- Passes 21 V and up to 3 A from a docking station's prong to a mower's chassis. Two a mower, 60,000 a year.
- Datum: centre of its M3 screw on the flat plastic deck; x forward, z up, mm.
- The deck ends at x 32, with a rounded edge.
- Two low ribs on the deck, 24.4 apart between faces, stand beside the screw.
- The prong is 16 wide. It slides in level from ahead with its underside at z 2, and its tip stops at x 22.
- It can arrive up to 9 off to one side and must still touch.
- A funnel on the moving outer shell can come as near as x 55.
- Several dockings a day, in rain and grass juice. A careless push may force the contact right down to the deck.

Springing and conducting in one piece points to phosphor bronze, stamped and bent from 0.5 mm strip and nickel plated against the wet.

The leaf is 24 mm wide. A prong 9 mm off centre still overlaps it by 11 mm, and it fits between the deck's ribs, which stop it from turning on its single screw.

Ahead of the screw it rises at 8° for 32 mm, so its crest stands 5 mm above the deck, just beyond the edge. Then it turns down at 45° as a ramp 13 mm long, and the prong rides up instead of butting against an end.

The prong presses the crest down by 3 mm, with 3 × 110,000 × 0.25 × 3 / 32³ = 7.6 N, or nearer 6 N if the strip lifts behind the bend. Forced down 4.5 mm, the crest would be level with a plain deck at 1.5 × 110,000 × 0.5 × 4.5 / 32² = 363 MPa. But it hangs beyond the deck's edge, and a prong that is forced down bears with its tip, at x 22, only 16 mm from the bend. There the leaf stands 2.25 mm up and would reach a plain deck at 1.5 × 110,000 × 0.5 × 2.25 / 16² = 725 MPa, while hard phosphor bronze yields at 500 to 600. On the deck as it stands, a careless push thus bends it for good.

So the deck's designer is asked for a rib across the deck under the leaf, 1 mm high and 24 mm long, from x 24 to x 27. A level prong comes to rest over it, and its tip goes no lower. At x 27, 21 mm from the bend, the leaf then goes down by only 1.95 mm, at 1.5 × 110,000 × 0.5 × 1.95 / 21² = 365 MPa. In normal docking it clears the rib by 0.4 mm.

The part in CadQuery (millimetres):

```python
"""Charging contact. A leaf on the deck, drawn free. The station's prong rides up its ramp and presses it down by 3, with 6 N; the deck needs a rib, 1 high from x 24 to 27, to stop it at 365 MPa."""

import cadquery as cq

CONTACT_T = 0.5


def bent_strip(thick, width, radius, start, legs):
    """A strip that lies on z = 0 from x = start, as flat lengths, each followed by a bend (upward if positive)."""
    place, strip = cq.Location((start, 0, 0)), cq.Workplane("XY")
    for length, angle in legs:
        flat = cq.Workplane("XY").box(length, width, thick, centered=(False, True, False))
        strip = strip.union(cq.Workplane(obj=flat.val().moved(place)))
        place = place * cq.Location((length, 0, 0))
        if angle:
            centre = thick + radius if angle > 0 else -radius
            bend = (
                cq.Workplane("YZ")
                .rect(width, thick, centered=(True, False))
                .revolve(abs(angle), (0, centre, 0), (-angle, centre, 0))
            )
            strip = strip.union(cq.Workplane(obj=bend.val().moved(place)))
            place = place * cq.Location((0, 0, centre), (0, 1, 0), -angle) * cq.Location((0, 0, -centre))
    return strip


CONTACT_W, CONTACT_BEND, CONTACT_START, CONTACT_LEGS = 24, 1, -6, [(12, 8), (32, -53), (13, 0)]

result = bent_strip(CONTACT_T, CONTACT_W, CONTACT_BEND, CONTACT_START, CONTACT_LEGS).cut(
    cq.Workplane("XY").cylinder(3, 1.6)
)
```
